This worm turns a bronze wheel that tilts a robot's screen, and must hold it when the motor is off. The wheel has 40 right-handed teeth of module 1, a 20 degree pressure angle and a 40.1 mm pitch circle; the centre distance is 26 mm. Take heights from the wheel's axis.

Below, a gearmotor's 4 mm shaft ends at −12 mm. It has a flat 1.5 mm from its centre, and you fix the worm to it. The worm's foot runs on a thrust washer whose top is at −18 mm. Leave 0.1 mm of play. Two screw heads there leave 11 mm free between them.

Above, a bearing of 5 × 11 × 5 mm starts at +11 mm; its inner ring is 6.9 mm across.

Load: 100 N along the axis either way, 0.1 N m, at most 170 rpm. Greased, indoors, 2,000 a year.

Holding without power means a small lead angle, so the worm has one start. The centre distance leaves 52 − 40.1 = 11.9 mm for its pitch diameter. I take 11.8 mm. With a lead of 3.14 mm the angle is 4.8 degrees, and the load can't turn the worm back while friction exceeds about 0.08. Greased steel on bronze is not far above that, so it needs a test with vibration.

The thread is 14 mm long. It is turned in C45 in the same chucking as the 5 mm journal above it, so both run true. A 6.8 mm shoulder bears on the bearing's inner ring only.

The hub is 9 mm across and passes between the screw heads with 1 mm on each side. Its 4 mm bore is reamed from below and takes 5.9 mm of the motor's shaft. An M3 set screw through the 2.5 mm wall presses on the flat.

The part in build123d (millimetres):

```python
"""Worm. One right-handed start, greased; z = 0 is the middle of its thread."""

import math
from build123d import *

TILT_Z = 885
MODULE = 1
WORM_D = 11.8
WORM_LEAD = math.pi * MODULE
WORM_L = 14
WORM_ROOT, WORM_HUB, WORM_SHOULDER, WORM_BORE = WORM_D - 2.5 * MODULE, 9, 6.8, 7
SLIP = 0.02
WORM_BEARING = (5, 6.9, 11, 5)
CHEEK_X = 13
CROSSBAR = (2 * CHEEK_X, 27, 6)
MOTOR_Z = TILT_Z - 25
MOTOR_SHAFT = 4
WORM_Z, WORM_TOP, SET_SCREW_Z = MOTOR_Z + CROSSBAR[2] + 1.1, TILT_Z + 11, MOTOR_Z + 10  # the worm floats 0.1 over its thrust washer
UP = (Align.CENTER, Align.CENTER, Align.MIN)


def turned(profile):
    """A solid about Z from (radius, height) corners."""
    with BuildPart() as solid:
        with BuildSketch(Plane.XZ):
            Polygon(*profile, align=None)
        revolve(axis=Axis.Z)
    return solid.part


def facing_back(x, y, z):
    return Location((x, y, z), (90, 180, 0))


tip, root, foot, seat = WORM_D / 2 + MODULE, WORM_ROOT / 2, WORM_Z - TILT_Z, WORM_TOP - TILT_Z
neck, journal, top = WORM_HUB / 2, (WORM_BEARING[0] - SLIP) / 2, WORM_TOP - TILT_Z + WORM_BEARING[3]
gap = lambda r: WORM_LEAD / 4 + (r - WORM_D / 2) * math.tan(math.radians(20))
with BuildPart() as groove:
    with BuildSketch(Plane.XZ):
        Polygon((root, -gap(root)), (tip + 0.2, -gap(tip + 0.2)), (tip + 0.2, gap(tip + 0.2)), (root, gap(root)), align=None)
    sweep(path=Edge.make_helix(WORM_LEAD, WORM_LEAD, WORM_D / 2), is_frenet=True)
with BuildPart() as worm:
    add(turned([(0, foot), (neck, foot), (neck, -WORM_L / 2), (tip, -WORM_L / 2), (tip, WORM_L / 2), (WORM_SHOULDER / 2, WORM_L / 2), (WORM_SHOULDER / 2, seat),
                (journal, seat), (journal, top - 0.3), (journal - 0.3, top), (0, top)]))
    for turn in range(-4, 3):
        with Locations((0, 0, (turn + 0.75) * WORM_LEAD)):
            add(groove.part, mode=Mode.SUBTRACT)
    add(turned([(0, foot), (MOTOR_SHAFT / 2, foot), (MOTOR_SHAFT / 2, foot + WORM_BORE), (1.9, foot + WORM_BORE), (1.9, foot + WORM_BORE + 1), (0, foot + WORM_BORE + 2.1)]), mode=Mode.SUBTRACT)
    with Locations(facing_back(0, 0, SET_SCREW_Z - TILT_Z)):
        Cylinder(3 / 2, tip, align=UP, mode=Mode.SUBTRACT)  # M3, onto the flat of the motor's shaft

result = worm.part
```
